- Stiffens a plastic spectacle side from within and keeps whatever ear bend the optician gives it.
- Datum: hinge pivot; x rearwards, z towards the head.
- Front end: joins a stainless 316 box whose flat seat is 4.5 mm wide, from x 19.5 to 22.5 at z -2.48.
- Plastic side: centre line at z -2.2, straight to x 78.5, then 51 degrees down at 22 mm radius, then 23 mm straight. Near the bend it is only 3.9 mm high and 3.9 mm thick, with its inner face at z -0.5.
- Rear end: enters a 1.5 mm hole, 4 mm deep, in the end piece.
- It goes in endwise, rear end first, while the plastic is warm and still straight.
- It must not turn or creep out. Up to 1.5 N acts at the end of the side.
- Quantity: 10,000 a year.

To keep a bend, the core must yield when the side is bent. A 1.4 mm wire at 22 mm radius is strained 0.7/22 = 3%, well past yield. Near the bend it is about as stiff as the acetate round it, and it leaves at least 1 mm of plastic on every side. Stainless 304 resists sweat and welds readily to the 316 box.

A round wire could turn in its channel, so the front 30 mm is swaged to a blade of 2.74 x 0.56 mm. That has the same area as the round wire, so no metal has to be removed. The blade's first 3 mm lie flat on the box's seat and are laser welded there. Over 1.7 mm it runs out into the round.

The wire is cut from the coil and goes in straight; the bend is formed with the side. It ends 3.5 mm inside the end piece, 0.5 mm short of the hole's bottom.

CAD program (CadQuery, mm):

```python
"""Core wire."""

import math

import cadquery as cq

BOX_END = 19.5
CORE_D = 1.4
BLADE_LONG = 30
CORE_IN_TIP = 3.5
STRAIGHT, BEND_RADIUS, BEND, TAIL = 78.5, 22, 51, 23
INNER_Z = -0.5
TAIL_THICK = 3.4
CORE_Z = INNER_Z - TAIL_THICK / 2
BLADE_WIDE, BLADE_THICK, BLADE_RUN_OUT = 1.96 * CORE_D, 0.4 * CORE_D, 1.2 * CORE_D


def temple_path(start, past=0):
    """The temple's middle line: straight, then bent down behind the ear."""

    def on_bend(degrees):
        angle = math.radians(degrees)
        return (
            STRAIGHT + BEND_RADIUS * math.sin(angle),
            BEND_RADIUS * (math.cos(angle) - 1),
        )

    return (
        cq.Workplane("XY", origin=(0, 0, CORE_Z))
        .moveTo(start, 0)
        .lineTo(STRAIGHT, 0)
        .threePointArc(on_bend(BEND / 2), on_bend(BEND))
        .polarLine(TAIL + past, -BEND)
    )


TAIL_START = BOX_END + BLADE_LONG + BLADE_RUN_OUT
CORE_PATH = temple_path(TAIL_START, CORE_IN_TIP)

blade = (
    cq.Workplane("YZ", origin=(BOX_END, 0, CORE_Z))
    .rect(BLADE_WIDE, BLADE_THICK)
    .extrude(BLADE_LONG)
)

section = cq.Workplane("YZ", origin=(TAIL_START, 0, CORE_Z)).circle(CORE_D / 2)
run_out = cq.Solid.makeLoft([blade.faces(">X").val().outerWire(), section.val()])
tail = (
    cq.Workplane("YZ", origin=(TAIL_START, 0, CORE_Z))
    .circle(CORE_D / 2)
    .sweep(CORE_PATH)
)

result = blade.union(cq.Workplane(obj=run_out)).union(tail)
```
